Three busbars connect through the top half of our switch housing, which also closes the SF6 room. Heights are from the rotor axis, y from the middle pole.

The blades sweep 108 mm radius at y 0 and ±210 mm. The flat joint to the lower half is at height 47, with M8 bolts at x ±150, y ±52.5, ±157.5, ±262.5 and at x ±77, y ±331. Two 8 mm dowels, at x 147, y −105 and at x −147, y 105, stand 13.5 mm out of the lower half and line up the two. A sealing cord in the lower half encloses 164,000 mm².

At each pole an upright copper terminal, 31.75 mm across, runs from height 150 to 255. A busbar lies on its top. A contact with a foot 40 mm wide and 6.35 mm thick is bolted under it with M12 at 60 N m, and must not turn.

Rating is 12 kV with 75 kV impulse, in indoor air that can be dusty and damp. Gas is at 0.45 bar gauge, evacuated before filling; −25 to 40 °C. Plan for 1,500 a year.

Housing and three bushings are one epoxy casting, made by pressure gelation round the terminals. Separate bushings would each need their own seal.

The gas lifts the shell with 0.045 x 164,000 = 7.4 kN, or about 460 N for each of the 16 bolts. They clamp a 20 mm flange, which widens into lobes at the side bolts. Above it the hood narrows over the blades' sweep, with side walls of roughly 10 to 14 mm.

Dust and damp make the surface the weak path, so I lengthen it. Each bushing has two sheds, 88 and 106 mm across. Two skirts run round the hood towards the flange, and three arches stand between neighbouring poles, the middle one reaching height 225. The sheds have flat undersides, so the mould halves can part sideways.

Inside, each terminal stands 1 mm proud of the resin, so the contact seats on copper. A slot 40.6 mm wide holds the 40 mm foot against the bolt's torque.

CAD program (CadQuery, mm):

```python
"""Upper shell."""

import math
import cadquery as cq

POLE_PITCH = 210
POLES = (-POLE_PITCH, 0, POLE_PITCH)
CLEAR = {4: 4.1, 5: 5.5, 6: 6.4, 8: 9, 10: 11, 12: 13}
JOINT_Z, WALL, DRAFT = 47, 11, 1
TUB_X = 133
TUB_Y = 307
FLANGE_X, FLANGE_Y, FLANGE_CORNER, FLANGE_T, LOBE_R = 157, 346, 104, 20, 13
SIDE_BOLTS = [(x, 105 * (k - 2.5)) for x in (150, -150) for k in range(6)]
END_BOLTS = [(x, y) for x in (77, -77) for y in (331, -331)]
HOOD = [(66, 133, 311, 76), (122, 112, 302, 66), (158, 81, 290, 52)]
COVE, SPOT_R = [(66, 143, 320, 85), (71, 136, 314, 78), (82, 128, 308, 73)], 13
HOOD_ROOM = [(JOINT_Z + FLANGE_T, 122, 296, 65), (116, 103, 290, 56), (155, 64, 274, 38)]
CROWN = [(163, 66, 284, 30), (175, 42, 266, 26), (182, 10, 238, 8)]
SKIRTS = [((124, 132, 327, 86), (133, 100, 294, 60)), ((156, 108, 316, 74), (165, 60, 276, 28))]  # rim, root
BARRIER_Z, BARRIERS = 140, [(0, 85), (-17, 66), (17, 66)]  # offset and radius
BUSHING = [(0, 160), (40, 160), (40, 188, 3), (30, 190, 3), (29, 204, 3), (44, 204, 1.4), (44, 207, 1.4), (28, 211, 3), (27, 223, 3),
           (53, 223, 1.4), (53, 226, 1.4), (23, 234, 3), (22, 253, 8), (0, 253)]
ROOM_X, ROOM_Y, ROOM_CORNER = TUB_X - WALL, TUB_Y - WALL, 65
DOWEL_D, DOWEL_L, DOWELS = 8, 28, [(147, -105), (-147, 105)]  # line up the shells
TOP_Z = 255
UPPER_Z = 150
TERMINAL_D = 31.75
PROUD = 1  # of the terminals' inner faces over the resin
CONTACT_W = 40
TERMINAL_GROOVE = (27, 12)


def outline(corners):
    """A polygon; a third number rounds its corner."""
    points = [corner[:2] for corner in corners]
    sketch = cq.Sketch().polygon(points + points[:1])
    for x, y, radius in (corner for corner in corners if len(corner) > 2):
        sketch = sketch.reset().vertices(cq.selectors.NearestToPointSelector((x, y, 0))).fillet(radius)
    return sketch.reset()


def level(z, x, y, corner):
    sketch = cq.Sketch().rect(2 * x, 2 * y).vertices().fillet(corner).reset()
    return sketch.moved(cq.Location(cq.Vector(0, 0, z)))


def loft(rows, ruled=False):
    wires = [level(*row).faces().val().outerWire() for row in rows]
    return cq.Workplane(obj=cq.Solid.makeLoft(wires, ruled))


def pins(points, z, radius, height):
    return cq.Workplane("XY", origin=(0, 0, z)).pushPoints(points).circle(radius).extrude(height)


def make_upper_shell():
    # Flange with a lobe around each side bolt
    flange = (
        level(0, FLANGE_X, FLANGE_Y, FLANGE_CORNER)
        .push([cq.Location((x, y, 0), (0, 0, 1), 180 * (x > 0)) for x, y in SIDE_BOLTS])
        .circle(LOBE_R)
        .reset()
        .clean()
        .vertices()
        .filter(lambda v: any(math.hypot(v.Center().x - x, v.Center().y - y) < LOBE_R + 1 for x, y in SIDE_BOLTS))
        .fillet(8)
        .reset()
    )
    shell = (
        cq.Workplane("XY", origin=(0, 0, JOINT_Z))
        .placeSketch(flange)
        .extrude(FLANGE_T)
        .faces(">Z").edges().fillet(2)
    )

    # Hood
    shell = shell.union(loft(COVE))
    shell = shell.cut(pins(SIDE_BOLTS, JOINT_Z + FLANGE_T, SPOT_R, FLANGE_T))
    shell = shell.union(loft(HOOD))
    for (z, x, y, corner), root in SKIRTS:
        skirt = (
            cq.Workplane("XY")
            .placeSketch(level(z, x, y, corner))
            .extrude(4)
            .faces("|Z").edges().fillet(1.8)
            .union(loft([(z + 4, x - 2, y - 2, corner - 2), root], ruled=True))
        )
        shell = shell.union(skirt)
    shell = shell.union(loft(CROWN))

    # Barriers between the poles
    above = cq.Workplane("XY", origin=(0, 0, HOOD[-1][0] - BARRIER_Z)).box(200, 20, 100, centered=(True, True, False))
    for shift, radius in BARRIERS:
        arch = (
            cq.Workplane("XY")
            .placeSketch(outline([(0, -4), (radius, -2, 1.8), (radius, 2, 1.8), (0, 4)]))
            .revolve(360, (0, 0, 0), (0, 1, 0))
            .intersect(above)
        )
        for side in (-1, 1):
            shell = shell.union(arch.translate((0, side * POLE_PITCH / 2 + shift, BARRIER_Z)))

    bushing = cq.Workplane("XZ").placeSketch(outline(BUSHING)).revolve(360, (0, 0, 0), (0, 1, 0))
    for y in POLES:
        shell = shell.union(bushing.translate((0, y, 0)))

    # Inside
    shell = shell.cut(loft(HOOD_ROOM))
    room = (
        cq.Workplane("XY")
        .placeSketch(level(JOINT_Z, ROOM_X + 1, ROOM_Y + 1, ROOM_CORNER + 1))
        .extrude(FLANGE_T, taper=DRAFT)
    )
    shell = shell.cut(room)

    seat = cq.Workplane(obj=cq.Solid.makeCone(28, 31, 14))
    key = cq.Workplane("XY").box(CONTACT_W + 0.6, 70, 4 + 2 * PROUD)  # keys the upper contact
    for y in POLES:
        shell = shell.union(seat.translate((0, y, UPPER_Z - 2)))
        shell = shell.cut(key.translate((0, y, UPPER_Z - 2)))

    shell = shell.cut(pins(DOWELS, JOINT_Z - (DOWEL_L + 1) / 2, DOWEL_D / 2 + 0.05, DOWEL_L + 1))

    # The groove anchors a terminal in the resin and seals it against the gas.
    groove_d, groove_l = TERMINAL_GROOVE
    land = (TOP_Z - UPPER_Z - groove_l) / 2
    terminal = (
        cq.Workplane("XY")
        .circle(TERMINAL_D / 2).extrude(land)
        .faces(">Z").workplane().circle(groove_d / 2).extrude(groove_l)
        .faces(">Z").workplane().circle(TERMINAL_D / 2).extrude(land)
    )
    for y in POLES:
        shell = shell.cut(terminal.translate((0, y, UPPER_Z)))

    return shell.cut(pins(SIDE_BOLTS + END_BOLTS, JOINT_Z, CLEAR[8] / 2, FLANGE_T))


result = make_upper_shell()
```
